The forearm shell of a prosthetic hand is hard plastic and is worn all day. It needs a soft lining that a volunteer can replace.

Heights are from the wrist axis, lengths rearward from it.
- Shell's inside: a flat roof 17 mm up, 35° slopes, then upright sides 26.7 mm from the centre at the axis, widening rearward by 4.5° each; the bends are round, of 20 and 10 mm radius; its sides end at 102 mm, its roof at 91.5 mm
- The rear of the roof is a separate cap, behind a curved seam that starts 71 mm back at the centre and meets the cap's rear edge 29 mm to each side; the cap must still slide out rearward with the lining in place, to free the tendons' tensioner
- Wrist pin heads, 11 mm across, lie flush in both sides at the axis and must be covered
- Tape slots in both sides, from 18 to 76 mm, with their top edge 8.2 mm up, must stay open
- The wrist is 45 mm wide and has to fit between the sides
- Sweat and splashes
- 40 a year, with spares

Self-adhesive foam, 3 mm thick, leaves 53.4 − 6 = 47.4 mm at the axis for a 45 mm wrist. The shell has only flats and round bends, so one flat piece, cut by laser, lies in it without darts or creases; the fitter just bends it in. The backing is slit along the cap's seam and stays on behind it, so that the foam doesn't stick to the cap and this still slides out.

Seen from the side, the outline is a saddle. The middle stretch, from 17 to 77 mm, ends 8.5 mm above the axis, just clear of the slots. At each end a flap drops to 6 mm below the axis. The rear flaps pad the corners of the shell. The front flaps reach 6 mm ahead of the axis and so cover the whole of both pin heads. The front edge slopes up to the roof between them.

The hard sides between the flaps stay bare; the forearm tape passes there.

The model, in build123d:

```python
"""Gauntlet liner."""

from math import radians, tan
from build123d import *

LUG_R = 7
RIM = -LUG_R  # lower rim of the forearm shell
GAUNTLET_EAR_R = 8
GAUNTLET_REAR = -102
ARM_TOP, ARM_SHOULDER_Y, ARM_SLOPE, ARM_RADII = 17, 16.4, 35, (20, 10)  # the room for the forearm
ARM_HALF, ARM_FLARE = 26.7, 4.5  # its half width at the wrist axis, and the angle at which it widens
FOAM_T = 3
LINER_OUTLINE = [(-99, -6), (-77, -6), (-77, 8.5), (-17, 8.5), (-17, -6), (6, -6), (6, 5), (-2, 8.5), (-8, 12.5), (-15, 17.5),
                 (-92, 17.5), (-95.5, 11), (-99, 6)]  # seen from the side; it leaves the strap slots open


def forearm_room():
    """Flats and round bends only, so that a flat sheet of foam lies in it."""
    rear, front, floor = GAUNTLET_REAR - 5, GAUNTLET_EAR_R + 2, RIM - 3
    half = [ARM_HALF - x * tan(radians(ARM_FLARE)) for x in (rear, front)]
    foot = ARM_SHOULDER_Y + (ARM_TOP - floor) / tan(radians(ARM_SLOPE))
    with BuildPart() as room:
        with BuildSketch(Plane.YZ.offset(rear)) as roof:
            Polygon((-foot, floor), (foot, floor), (ARM_SHOULDER_Y, ARM_TOP), (-ARM_SHOULDER_Y, ARM_TOP), align=None)
            fillet(roof.vertices().group_by(Axis.Y)[-1], ARM_RADII[0])
        extrude(amount=front - rear)
        with BuildSketch():
            Polygon((rear, -half[0]), (front, -half[1]), (front, half[1]), (rear, half[0]), align=None)
        extrude(amount=30, both=True, mode=Mode.INTERSECT)
        fillet(room.edges().filter_by(lambda e: e.length > 100 and abs(e.center().Y) > ARM_HALF and e.center().Z > 0), ARM_RADII[1])
    return room.part


def liner_back():
    """The adhesive face of the gauntlet's liner."""
    with BuildPart() as outline:
        with BuildSketch(Plane.XZ):
            Polygon(*LINER_OUTLINE, align=None)
        extrude(amount=50, both=True)
    return Shell([piece for face in forearm_room().faces() if (common := face & outline.part) for piece in common.faces()])


with BuildPart() as liner:
    add(Solid.thicken(liner_back(), -FOAM_T))

result = liner.part
```
